A welding robot's turret must turn freely through ±170° and be stopped before ±175°. A steel pin, 20 mm across, hangs from the turret on a 130.5 mm radius and ends 232 mm above the floor. Design the fixed piece that it hits.

Heights are from the floor, and sideways sizes from the plate's centre line. The base offers an upright machined face, about 75 mm wide, from 134 to 196, with four M10 threads 25 mm either side at 150 and 186. The face stands 116 mm to the right of the turret's axis, and the centre line lies 34 mm behind that axis. A grease plug sits in that face on the centre line at 188 and must stay within reach. The turret's underside passes at 257. At zero the pin is diametrically opposite the centre line.

The drive can push with 1,220 N m. In a real crash this piece should yield before the iron base does, and be easy to renew. We need 1,500 a year.

The pin pushes square to the piece's side, on a line that at one end of the travel passes only 119 mm from the turret's axis, so 1,220 N m becomes up to 10.3 kN. I mill the piece from a 20 mm thick C45 block: a broad foot that takes the four screws, and a narrow finger that reaches up into the pin's path.

The finger is 19 mm wide, which leaves the turret its ±170° and stops it about 1° later. It ends at 254 mm, 3 mm under the turret. The pin bears some 22 mm above the end of the root fillet, so the stress there is 10,300 × 22 / (20 × 19² / 6) = 188 MPa, about 60% of the 305 MPa at which normalised C45 yields. An 11 mm radius eases the root. In a crash the finger bends, and four screws release it.

The foot is 74 mm wide, and its screws are spread 50 × 36 mm against the twist. An 11 mm hole on the centre line leaves the grease plug open. Paint keeps off rust.

The part in OpenSCAD (millimetres):

```openscad
/*
Stop plate.

z runs up from the floor, and x = y = 0 is the turret's axis: the plate's centre line is at x = -34, and its back lies on the base at y = -116.
*/

$fn = 96;
eps = 0.01;

CLEARANCE = 11;  // M10
J1_DRAIN_AT = 68 * [cos(240), sin(240)];  // only its x is used here: the grease plug's, on the plate's centre line
J1_DRAIN_Z = 188;
J1_DRAIN_D = 11;
STOP_PIN_AT = [34, 126];
STOP_X = -STOP_PIN_AT[0];
STOP_Y = -116;
STOP_T = 20;
STOP_SIDE = [[37, 138, 5], [37, 204, 5], [9.5, 214, 11], [9.5, 254, 2]];  // from the centre line: x, z, corner radius
STOP_PLATE = [
    for (p = STOP_SIDE) [STOP_X + p[0], p[1], p[2]],
    for (k = [len(STOP_SIDE) - 1 : -1 : 0]) [STOP_X - STOP_SIDE[k][0], STOP_SIDE[k][1], STOP_SIDE[k][2]]
];
STOP_TAPS = [for (x = [STOP_X - 25, STOP_X + 25], z = [150, 186]) [x, z]];

function unit(v) = v / norm(v);

// The arc that rounds the corner at p, between its neighbours.
function rounded_corner(before, p, after, r) =
    let (
        a = unit(before - p),
        b = unit(after - p),
        half = acos(a * b) / 2,
        centre = p + unit(a + b) * r / sin(half),
        from = p + a * r / tan(half) - centre,
        to = p + b * r / tan(half) - centre,
        start = atan2(from[1], from[0]),
        sweep = (atan2(to[1], to[0]) - start + 540) % 360 - 180,
        steps = ceil($fn * abs(sweep) / 360)
    )
    [for (k = [0 : steps]) centre + r * [cos(start + sweep * k / steps), sin(start + sweep * k / steps)]];

// The face inside a polygon with rounded corners, each given as [u, v, radius].
module profile(outline) {
    n = len(outline);
    xy = [for (p = outline) [p[0], p[1]]];
    polygon([
        for (k = [0 : n - 1])
            each rounded_corner(xy[(k + n - 1) % n], xy[k], xy[(k + 1) % n], outline[k][2])
    ]);
}

// Through hole along y, at a point (x, z).
module hole(point, d) {
    translate([point[0], STOP_Y + eps, point[1]])
        rotate([90, 0, 0])
            cylinder(d = d, h = STOP_T + 2 * eps);
}

difference() {
    translate([0, STOP_Y, 0])
        rotate([90, 0, 0])
            linear_extrude(STOP_T)
                profile(STOP_PLATE);

    // Clearance holes for the screws
    for (point = STOP_TAPS)
        hole(point, CLEARANCE);

    hole([J1_DRAIN_AT[0], J1_DRAIN_Z], J1_DRAIN_D);
}
```
